- Joint between a vehicle's frame and its removable front guard, which also carries the recovery eyes.
- Behind it: the front face of an upright steel tube, 50.8 mm wide. Datum: the tube's centre line, at the lower bolt.
- Two M12 × 80 bolts pass right through the tube, at 0 and 67 mm up, with lock nuts.
- In front, two upright plates are welded on edge: the guard's, 6.35 mm thick, 35 mm inboard; and the recovery eye, 12.7 mm thick, 30 mm outboard. The eye's plate runs from 53 mm below the datum to 67 mm above.
- The body's front panel begins 87 mm above the datum.
- Recovery pull: 8 kN straight forward at one eye, 26 mm below the datum.
- Mud and road salt; 24 a year.

The pull and the bolts are not in line, and that sets the thickness. With the eye 30 mm beside the bolts, 8 kN bends the plate by 240 N m. At the bolt line, less the two holes, a 12.7 mm plate 135 mm high sees about 80 MPa. At half the thickness it would be about 330 MPa, close to the yield of S355, with nothing left for a jerk.

The thickness also suits the bolts: 12.7 mm of plate, 50.8 of tube and a 14.4 mm lock nut add up to 77.9 of the 80 mm available.

The outline is a rectangle of 90 by 135 mm. It starts 53 mm below the lower bolt, where the eye's plate starts, and stops 5 mm short of the front panel. Sideways it runs about 8 mm past both welded plates, which leaves room for their outer welds. S355 welds readily, and laser cutting makes outline and 13 mm holes together.

CAD program (build123d, mm):

```python
"""Guard foot.

x runs outboard from the vehicle's middle, y up from the ground; z = 0 is halfway through the plate.
The lower bolt, the brief's datum, is at x = 170, y = 398.
"""

from build123d import *

PLATE = 6.35
HEAVY = 12.7
CLEAR = {3: 3.4, 4: 4.5, 5: 5.5, 6: 6.6, 8: 9, 10: 11, 12: 13, 16: 16.5, 22: 22.5}
RAIL_X = 170
UPRIGHT_X = 135
GUARD_FOOT_Z = 345
GUARD_BOLT_ZS = (398, 465)
CUT = Mode.SUBTRACT


def outline(points, mode=Mode.ADD):
    """Adds a polygon to the open sketch; a third number rounds that corner."""
    with BuildSketch() as shape:
        Polygon(*[p[:2] for p in points], align=None)
        for u, v, radius in (p for p in points if len(p) > 2):
            fillet(shape.vertices().sort_by_distance((u, v, 0))[0], radius)
    add(shape.sketch, mode=mode)


def span(x0, x1, y0, y1, r=0):
    """A rectangle's outline, with round corners."""
    return [(x, y, r) if r else (x, y) for x, y in ((x0, y0), (x1, y0), (x1, y1), (x0, y1))]


def pierce(points, d):
    """Holes in the open sketch."""
    with Locations(*points):
        Circle(d / 2, mode=CUT)


UPRIGHT_IN = UPRIGHT_X - PLATE / 2
TOW_BAR_X = 200

with BuildPart() as foot:
    with BuildSketch():
        outline(span(UPRIGHT_IN - 8, TOW_BAR_X + 14, GUARD_FOOT_Z, 480, 6))
        pierce([(RAIL_X, z) for z in GUARD_BOLT_ZS], CLEAR[12])
    extrude(amount=HEAVY / 2, both=True)

result = foot.part
```
